- Job: one of two posts that carry a forklift's steering column, and the middle of the sloping toe board under it.
- Below: a flat steel bar, 100 mm from front to rear. Datum: the front edge of its top.
- Above: the toe board, 6 mm thick, falling to the rear at 25°. Its underside is 186 mm above the datum at 20 mm ahead of it, and 137 mm at 85 mm behind it.
- The column's foot lies on the board. Over each post it has two M8 screws, square to the board and 64 mm apart along the slope. Their middle is 40 mm behind the datum, on the board's top.
- Load: a driver pulls or leans with 600 N on the wheel, 780 mm above the board; the two posts share it.
- Indoors, dry.
- 120 a year.

The post fills the wedge between a level bar and a board at 25°. I cut it from 20 mm S355 plate and stand it on edge, fore and aft, which is the way the driver pulls. The slope is then simply the cut top edge, and nothing has to be bent.

The thickness comes from the screws. They go into the top edge, and 20 mm leaves 6 mm of steel on each side of an M8. Each post takes 600 × 0.78 / 2 = 234 N m, which over 64 mm is 3.7 kN a screw. The tapped holes run 20 mm deep.

The foot is 100 mm long, the full depth of the bar, and is welded to it. Bending there is below 10 MPa. The top runs about 116 mm along the slope, so it also supports the board beyond both screws.

The model, in CadQuery:

```python
"""Column post, the right one of the two. x runs to the rear, y to the right, z up; the datum, the front edge of the bar's top, lies at x = 90, z = 625, and the post's middle at y = 60."""

import math
import cadquery as cq

FLOOR_Z = 706
FLOOR_T = 6
FLOOR_KNEE = 310
TOE_SLOPE = 25
COLUMN_FOOT = 130
CROSS_BAR_Z = (600, 625)


def cos(angle):
    return math.cos(math.radians(angle))


def sin(angle):
    return math.sin(math.radians(angle))


def tan(angle):
    return sin(angle) / cos(angle)


def toe(x, under=0):
    """A point of the sloping toe board's top, or of its underside."""
    return x, FLOOR_Z + (FLOOR_KNEE - x) * tan(TOE_SLOPE) - under * FLOOR_T / cos(TOE_SLOPE)


TOE = cq.Plane(
    origin=(COLUMN_FOOT, 0, toe(COLUMN_FOOT)[1]),
    xDir=(cos(TOE_SLOPE), 0, -sin(TOE_SLOPE)),
    normal=(sin(TOE_SLOPE), 0, cos(TOE_SLOPE)),
)
COLUMN_HOLES = [(u, v) for u in (-32, 32) for v in (-60, 60)]

y = COLUMN_HOLES[-1][1]  # it carries the steering column and the middle of the toe board
post = (
    cq.Workplane("XZ", origin=(0, y, 0))
    .polyline([(90, CROSS_BAR_Z[1]), (190, CROSS_BAR_Z[1]), toe(175, 1), toe(70, 1)])
    .close()
    .extrude(20 / 2, both=True)
)
holes = (
    cq.Workplane(TOE)
    .pushPoints([hole for hole in COLUMN_HOLES if hole[1] == y])
    .circle(8 / 2)
    .extrude(-FLOOR_T - 20)
)

result = post.cut(holes)
```
